Under each motor of a six-rotor drone sits a flat housing with the motor's controller in it, open at the bottom. Its lid is your part: 900 a year.

Datum: the motor's axis, x outward along the arm. The housing's rim covers x -92 to 52 and y ±33, with 8 mm corners. It has M4 threads at x -82, -30 and 42, y ±29. Below, a clamp on the arm offers a flat face from x -40 to 52, as wide as the housing. Its four screws at x -30 and 42 go up through your part into the housing and pass on the rotor's 265 N. The leads rise through a 24 mm hole in the clamp at x 26.

The controller is potted and hangs 5 mm above the clamp's face. Rain and spray strike from below.

A flat plate is all this needs: 1.5 mm 5052, laser-cut and anodised, with no bends. It leaves 3.5 mm of air under the controller.

The plate is 144 × 66 mm with 8 mm corners, the same outline as the housing, so no ledge catches water. It has no gasket: some spray will creep in at the rim, and the potted controller stands that. Over the clamp it is squeezed between two flat faces. The lift passes through the four screws, and the sheet itself is hardly bent.

The clamp ends at x -40, but the housing runs on to -92. Two more screws at x -82 hold that free end against the rim. They also keep the lid on when the housing is taken off its clamp.

All six screw holes are 4.5 mm. The lead hole is 24 mm, in line with the one in the clamp, so the cables meet no step.

CAD program (OpenSCAD, mm):

```openscad
// Pod floor.

$fn = 96;

eps = 0.01;
clear_4 = 4.5;
thin_sheet = 1.5;
pod_x = [-92, 52];
pod_half = 33;
pod_corner = 8;
pod_screw_y = 29;
pod_screws_x = [-30, 42];
pod_floor_screw_x = -82;
lead_hole_x = 26;
lead_hole_d = 24;

pod_screws = [for (x = pod_screws_x, s = [1, -1]) [x, s * pod_screw_y]];
pod_floor_screws = [for (s = [1, -1]) [pod_floor_screw_x, s * pod_screw_y]];

module block(x0, x1, y0, y1, z0, z1, corner) {
    translate([x0, y0, z0])
        linear_extrude(z1 - z0)
            offset(r = corner)
                translate([corner, corner])
                    square([x1 - x0 - 2 * corner, y1 - y0 - 2 * corner]);
}

module drill(at, d) {
    translate([at[0], at[1], -eps])
        cylinder(d = d, h = thin_sheet + 2 * eps);
}

difference() {
    block(pod_x[0], pod_x[1], -pod_half, pod_half, 0, thin_sheet, pod_corner);
    drill([lead_hole_x, 0], lead_hole_d);
    for (at = concat(pod_screws, pod_floor_screws))
        drill(at, clear_4);
}
```
